Each jaw of a concrete crusher swings on a pin held in two cast steel cheeks, and a bush in each cheek carries it. From the jaw's middle plane, the cheek's outer face is at 59 mm and its 80 mm hole runs in to 20 mm. The jaw's side is at 16 mm, with a 1 mm shim against it; the bush must guide the jaw through that shim with 0.05 mm of play. The pin is 70.06 mm, turns through 34°, and needs 0.08 mm of play. It feeds grease at 40 mm, and its head starts at 62.4 mm. A stall loads one bush with 585 kN. Concrete dust is everywhere, and 600 bushes are needed yearly.

A stall presses the pin on the bush with 585,000 / (70 × 40) = 209 MPa, beyond plain bronze. The bush is therefore 16MnCr5: turned from hollow bar, case-hardened for a hard bore over a tough core, and ground.

It reaches 41.95 mm in from the cheek's face, so its end stands proud of the cheek inside and meets the shim with the play asked for. A flange 92 across and 3 thick stops it at that depth, and leaves 0.4 mm to the pin's head.

The seat is ground to 80.06 mm for a press fit. Pressing closes the bore by about as much, so it is ground to 70.20 and ends near 70.14. A groove 4 mm wide lies over the pin's grease outlet and spreads the grease round. The inner end has a slight taper to start it in the cheek, and the flange end a 1 mm lead-in for the pin.

A grinding wheel can't leave a sharp corner where the seat meets the flange, and the radius it leaves would hold the flange off the edge of the cheek's hole, and so add to the jaw's 0.05 mm of play. The wheel therefore runs out in a groove 2 mm wide and 0.3 mm deep in the seat, right against the flange. The groove's own corner is turned with a radius of 0.2 mm at most, which stays clear of the hole's edge.

The model, in build123d:

```python
"""Cheek bush. z = 0 is the cheek's outer face, 59 mm from the jaw's middle plane; z points outward, away from the jaw."""

from build123d import *

EDGE_BREAK = 0.5  # chamfer on cut edges that a hand meets, where the piece is not tumbled
BODY_PAD_FACE = 59
JAW_T = 32
CHEEK_BUSH_FLANGE = (92, 3)
JAW_PIN_D, JAW_BUSH_D, JAW_PIN_PRESS, JAW_PIN_PLAY = 70, 80, 0.06, 0.08  # the pin is pressed into its jaw, and turns in the bushes
JAW_SHIM = (90, 1)
JAW_PLAY = 0.1
BUSH_GROOVE = (4, 1)
SEAT_RELIEF = (2, 0.3)  # width and depth, for the grinding wheel; its corner at the flange has a radius of 0.2 at most


def revolved(*points):
    """A turned solid about z from its half section, given as (diameter, z)."""
    with BuildPart() as part:
        with BuildSketch(Plane.XZ):
            Polygon(*[(d / 2, z) for d, z in points], align=None)
        revolve(axis=Axis.Z)
    return part.part


JAW_PIN_SEAT = JAW_PIN_D + JAW_PIN_PRESS
CHEEK_BUSH_L = BODY_PAD_FACE - JAW_T / 2 - JAW_SHIM[1] - JAW_PLAY / 2
CHEEK_BUSH_PRESS = 0.06  # its bore is ground over size by as much, and closes as it is pressed in
CHEEK_BUSH_BORE, CHEEK_BUSH_SEAT = JAW_PIN_SEAT + JAW_PIN_PLAY + CHEEK_BUSH_PRESS, JAW_BUSH_D + CHEEK_BUSH_PRESS  # the pin has one size all along, since its seat passes through a bush
JAW_PIN_OUTLET = 40  # from the jaw's middle plane

(flange_d, flange_t), (width, depth), d, inside = CHEEK_BUSH_FLANGE, BUSH_GROOVE, CHEEK_BUSH_SEAT, CHEEK_BUSH_BORE
relief_w, relief_depth = SEAT_RELIEF
with BuildPart() as bush:
    add(revolved((inside, -CHEEK_BUSH_L), (d - 1, -CHEEK_BUSH_L), (d, 2 - CHEEK_BUSH_L), (d, -relief_w), (d - 2 * relief_depth, -relief_w), (d - 2 * relief_depth, 0), (flange_d, 0), (flange_d, flange_t - EDGE_BREAK),
                 (flange_d - 2 * EDGE_BREAK, flange_t), (inside + 2, flange_t), (inside, flange_t - 1)))
    with Locations((0, 0, JAW_PIN_OUTLET - BODY_PAD_FACE)):
        Cylinder(JAW_PIN_D / 2 + depth, width, mode=Mode.SUBTRACT)  # for grease

result = bush.part
```
